A 60 mm mecanum wheel carries eight rollers between two identical plates, one on each end of a core, the second turned over; 8,000 plates a year are for left-handed wheels. The core's end faces are 28 mm apart and 30 mm across, each with a 14.95 mm spigot 0.9 mm high, three M3 bolts on a 22 mm circle, and a 3 mm dowel 12 mm from the axis, opposite one bolt. The rollers' middles lie 24.25 mm from the wheel's axis and 14 mm in from the core's face, and their axes lean 45 degrees. A roller is 11.5 mm across and 30.6 mm long over its 5 mm end faces, needs 0.5 mm of end play, and turns on a 2.5 mm pin, held at both ends. At worst it presses with 22 N toward the wheel's axis and 18 N along its own. Nothing may touch the floor but the rollers.

Every roller end needs a small face square to its axis, close inside the tread. I bend eight lugs up by 45 degrees from a 1 mm disc of aluminium 5052-H32. At 8,000 a year one die can pierce, notch, form and cut it free.

Thin sheet matters here, because the lug and the pin's end lie beyond the roller, where the tread circle is near. The 5 mm wide lugs, rounded at the end, stay 0.7 mm inside it. With the second plate they stand 31.1 mm apart, which gives the 0.5 mm of play.

The thrust along a roller bends the sheet most just behind a lug's bend: 18 N x 5.9 mm / 0.86 mm³ = 123 MPa, below this alloy's yield of about 190 MPa. A rounded notch runs 1.8 mm past the start of each bend, so the sheet doesn't tear there.

The pin holes are 2.6 mm. A 15 mm bore sits on the spigot, and a 3.05 mm hole on the dowel sets the angle.

The model, in FreeCAD:

```python
"""Left wheel plate. Its outer face lies on z = 0 and the core's face on z = 1; the lugs rise toward the rollers."""

import math
import FreeCAD as App
import Part
from FreeCAD import Vector

WHEEL_R = 30
ROLLERS, ROLLER_ANGLE = 8, 45
ROLLER_D, ROLLER_L = 11.5, 30
ROLLER_RING = WHEEL_R - ROLLER_D / 2
TUBE_PROUD = 0.3  # its ends stand out of the tyre and take the thrust
TUBE_L = ROLLER_L + 2 * TUBE_PROUD
END_PLAY = 0.5
LUG_SPAN = TUBE_L + END_PLAY  # between a roller's two lugs
PIN_D = 2.5
CORE_L = 28
BOLTS = 3
BOLT_CIRCLE = 22
BOLT_HOLE = 3.2
PLATE_T, PLATE_BEND_R, PLATE_BORE = 1, 1, 15
DOWEL_AT, DOWEL_D = -12, 3  # one ISO 2338 dowel through the core clocks both plates, and lets them on one way only
DOWEL_HOLE = DOWEL_D + 0.05
WHEEL_W = CORE_L + 2 * PLATE_T
LUG_W, LUG_HOLE, LUG_GAP, LUG_RELIEF = 5, PIN_D + 0.1, 2, 1.8
BLADE_HEEL, BLADE_CREST, BLADE_R, GAP_R = 12.5, 3.5, 5, 0.9
SLANT = math.sin(math.radians(ROLLER_ANGLE))
SETBACK = PLATE_BEND_R * math.tan(math.radians(ROLLER_ANGLE / 2))
LUG_ROOT = LUG_SPAN / 2 / SLANT - CORE_L / 2 - SETBACK  # from the roller's middle, along the rim, to the start of the bend
LUG_REACH = CORE_L / 2 / SLANT - LUG_SPAN / 2 - SETBACK  # from the end of the bend to the hole
X, Z = Vector(1, 0, 0), Vector(0, 0, 1)


def bend_section(thickness, radius, angle, leg):
    """A sheet that comes along y, between z = 0 and its thickness, turns toward +z and runs on for leg."""
    def arc_points(r):
        turns = [math.radians(a) for a in (0, angle / 2, angle)]
        return [Vector(0, r * math.sin(a), thickness + radius - r * math.cos(a)) for a in turns]

    inner = arc_points(radius)
    outer = arc_points(radius + thickness)
    run = Vector(0, math.cos(math.radians(angle)), math.sin(math.radians(angle))) * leg
    end = Part.makePolygon([inner[2], inner[2] + run, outer[2] + run, outer[2]])
    return Part.Face(Part.Wire([
        Part.Arc(*inner).toShape(),
        *end.Edges,
        Part.Arc(*outer).toShape(),
        Part.makeLine(outer[0], inner[0]),
    ]))


def blade_corners():
    """One blade of a wheel plate, up to the start of its lug's bend: x along the radius, y along the rim."""
    outer, inner = ROLLER_RING + LUG_W / 2, ROLLER_RING - LUG_W / 2
    gap = inner - LUG_GAP
    return [(outer, BLADE_CREST, BLADE_R), (outer, LUG_ROOT, 0), (inner, LUG_ROOT, 0), (inner, LUG_ROOT - LUG_RELIEF, GAP_R), (gap, LUG_ROOT - LUG_RELIEF, GAP_R), (gap, BLADE_HEEL, BLADE_R)]


roller = App.Placement(Vector(ROLLER_RING, 0, WHEEL_W / 2), App.Rotation(X, ROLLER_ANGLE)).toMatrix()
section = bend_section(PLATE_T, PLATE_BEND_R, ROLLER_ANGLE, LUG_REACH)
lug = section.translated(Vector(ROLLER_RING - LUG_W / 2, LUG_ROOT, 0)).extrude(X * LUG_W)
tip = Part.makeCylinder(LUG_W / 2, PLATE_T, Vector(0, 0, -LUG_SPAN / 2 - PLATE_T))
lug = lug.fuse(tip.transformed(roller)).removeSplitter()
pin_hole = Part.makeCylinder(LUG_HOLE / 2, WHEEL_R, Vector(0, 0, -WHEEL_R))
lug = lug.cut(pin_hole.transformed(roller))

points = [App.Rotation(Z, k * 360 / ROLLERS).multVec(Vector(x, y, 0)) for k in range(ROLLERS) for x, y, _ in blade_corners()]
plate = Part.Face(Part.makePolygon(points + points[:1])).extrude(Z * PLATE_T)
for x, y, radius in blade_corners():
    if radius:
        corners = [
            e for e in plate.Edges
            if abs(e.CenterOfMass.z - PLATE_T / 2) < 1e-4
            and abs(math.hypot(e.CenterOfMass.x, e.CenterOfMass.y) - math.hypot(x, y)) < 1e-4
        ]
        plate = plate.makeFillet(radius, corners)

holes = [Part.makeCylinder(PLATE_BORE / 2, PLATE_T)]
for k in range(BOLTS):
    at = App.Rotation(Z, k * 360 / BOLTS).multVec(Vector(BOLT_CIRCLE / 2, 0, 0))
    holes.append(Part.makeCylinder(BOLT_HOLE / 2, PLATE_T, at))
holes.append(Part.makeCylinder(DOWEL_HOLE / 2, PLATE_T, Vector(DOWEL_AT, 0, 0)))
plate = plate.cut(holes)

lugs = [lug.rotated(Vector(0, 0, 0), Z, k * 360 / ROLLERS) for k in range(ROLLERS)]
result = plate.multiFuse(lugs).removeSplitter()
Part.show(result)
```
